- Closes the middle of a low automatic vehicle, below its turning load plate. It stays on when the covers at both ends lift off.
- Datum: floor level at the vehicle's middle; x across, y along.
- Load plate: 520 mm across; its underside comes down to z = 244.6.
- A hoop on the lift, 446 × 366 mm with 79 mm corners, moves up and down through this part.
- Four posts with M4 threads end at z = 245, at x = ±279.5, y = ±110. They stand on a welded frame and may be 0.5 mm out.
- The end covers meet it above bulkheads at y = ±191 and must lift straight up past the load plate.
- Side covers end at z = 186, 311.6 mm from the middle, leaning in by 4 degrees.
- Racks pass overhead at z = 260.
- Soft strips stuck to this part keep spills out: one 5 mm high on the rim of the hoop's opening, which wipes the hoop, and sponge in the 3 mm seams to the end covers.
- Indoor use, hands and small spills. 300 a year.

At 300 a year a large, shallow shell suits vacuum forming in ABS, with a 3 mm wall. The sides keep the 4 degree lean, which also frees the part from its mould, and a 24 mm shoulder spares the sheet a sharp corner.

The top lies at 248 mm, so the 3 mm wall rests on the posts. The load plate comes lower than that allows, so a well sinks the floor to 236 mm and leaves 8.6 mm under the plate. The strip on the hatch's rim takes 5 mm of that, and 3.6 mm stays free. Its wall slopes at 45 degrees.

The hatch is 453 × 373 mm, which gives the hoop 3.5 mm all round. In plan the part is a band 382 mm long that swells into a 520 mm disc. Its edge follows the load plate's rim, so nothing of the end covers is trapped beneath the plate. Holes of 5.5 mm for the M4 screws take up the frame's scatter.

A ring under the hatch's rim makes the part strong enough for hands. Beyond the hatch, each end of the disc hangs on two necks only 11.7 mm wide. A hand that presses on its edge with 50 N twists each neck with 25 N × 73 mm = 1,825 N mm. In the 3 mm wall alone that makes about 60 MPa in shear, and ABS yields near 25. The ring is 10 mm wide and 10 mm deep, and bears the same twist without the wall's help at 1,825 / (0.208 × 10³) = 8.8 MPa. It is cut from ABS sheet, so it grows and shrinks with the shell, and is cemented on all round, flush with the hatch's edge, so the hoop keeps its 3.5 mm.

CAD program (FreeCAD, mm):

```python
"""Top cover. The middle of the top, which stays under the load plate."""

import math
import FreeCAD as App
import Part
from FreeCAD import Vector

T3 = 3.04
COVER_HOLE = 5.5  # in covers and panels, to take up the scatter of welded frames
HALF_W, HALF_L = 320, 460
LEAN, WALL, SEAM, SHOULDER_R = 4, 3, 1, 24
BAND_Z0 = 66
BAND_Z1 = 186
WELL_Z = 236
TOP_Z = 248
WELL_D, WELL_DRAFT = 536, 45  # well for the load plate
LID_SEAM_Y = 191
LID_SEAM_R = 260
COVER_PILLAR_Y = 110
SIDE_TOP_INSET = 40.5
LOAD_Z = 315
HATCH_GAP = 3.5
HATCH_RIM_W, HATCH_RIM_H = 10, 10  # ABS ring cemented under the hatch's rim; it stiffens the necks beside the hatch's corners
LIFT_PLATE = (440, 360, 76)


def lean(z):
    return (z - BAND_Z0) * math.tan(math.radians(LEAN))


def hull(inset, z0, z1, shoulder):
    """The leaning body that the cover is cut from. Its sides run straight past both seams."""
    w0, w1 = HALF_W - inset - lean(z0), HALF_W - inset - lean(z1)
    points = [Vector(x, -HALF_L, z) for x, z in ((-w0, z0), (-w1, z1), (w1, z1), (w0, z0), (-w0, z0))]
    body = Part.Face(Part.makePolygon(points)).extrude(Vector(0, 2 * HALF_L, 0))
    edges = [e for e in body.Edges if e.CenterOfMass.z > z1 - 0.01 and abs(e.CenterOfMass.y) < 0.01 and abs(e.CenterOfMass.x) > 1]
    return body.makeFillet(shoulder, edges)


def crown(inset, z0):
    """The top of the hull, with its round shoulder and the well of the load plate."""
    r, depth = WELL_D / 2 + inset * math.tan(math.radians(WELL_DRAFT / 2)), TOP_Z - WELL_Z
    body = hull(inset, z0, TOP_Z - inset, SHOULDER_R - inset)
    body = body.cut(Part.makeCone(r, r + depth * math.tan(math.radians(WELL_DRAFT)), depth, Vector(0, 0, WELL_Z - inset)))
    for z, radius in ((WELL_Z, 4 + inset), (TOP_Z, 10 - inset)):
        centre = Vector(0, 0, z - inset)
        edges = [e for e in body.Edges if isinstance(e.Curve, Part.Circle) and (e.Curve.Center - centre).Length < 0.01]
        body = body.makeFillet(radius, edges)
    return body


TOP_SCREWS = [Vector(j * (HALF_W - SIDE_TOP_INSET), k * COVER_PILLAR_Y, TOP_Z) for j in (-1, 1) for k in (-1, 1)]


def round_lift(gap):
    """Width, depth and corner of the outline that lies gap outside the lift plate, which the hoop (T3 thick) surrounds."""
    width, depth, corner = LIFT_PLATE
    return width + 2 * gap, depth + 2 * gap, corner + gap


HATCH = round_lift(T3 + HATCH_GAP)


def round_block(width, depth, corner, z, height):
    """A block about the Z axis with round upright edges."""
    block = Part.makeBox(width, depth, height, Vector(-width / 2, -depth / 2, z))
    return block.makeFillet(corner, [e for e in block.Edges if abs(e.CenterOfMass.z - z - height / 2) < 0.01])


def top_shell():
    """The forming that the top cover is cut from."""
    return crown(0, BAND_Z1 + SEAM).cut(crown(WALL, BAND_Z1 - 10))


def amidships():
    """What lies between the seams of the two end covers."""
    width = 2 * HALF_W + 40
    block = Part.makeBox(width, 2 * LID_SEAM_Y, LOAD_Z, Vector(-width / 2, -LID_SEAM_Y, 0))
    block = block.fuse(Part.makeCylinder(LID_SEAM_R, LOAD_Z)).removeSplitter()
    edges = [e for e in block.Edges if abs(e.CenterOfMass.z - LOAD_Z / 2) < 0.01 and abs(e.CenterOfMass.x) < LID_SEAM_R]
    return block.makeFillet(20, edges)


cover = top_shell().common(amidships())

# the rim's ring, which the hatch then opens
# into the wall, as cement fills the gap under the well's round edge
rim = round_block(*round_lift(T3 + HATCH_GAP + HATCH_RIM_W), WELL_Z - WALL - HATCH_RIM_H, HATCH_RIM_H + WALL / 2)
cover = cover.fuse(rim).removeSplitter()
cover = cover.cut(round_block(*HATCH, 0, TOP_Z))

for spot in TOP_SCREWS:
    cover = cover.cut(Part.makeCylinder(COVER_HOLE / 2, WALL + 6, spot - Vector(0, 0, WALL + 4)))

result = cover.removeSplitter()
Part.show(result)
```
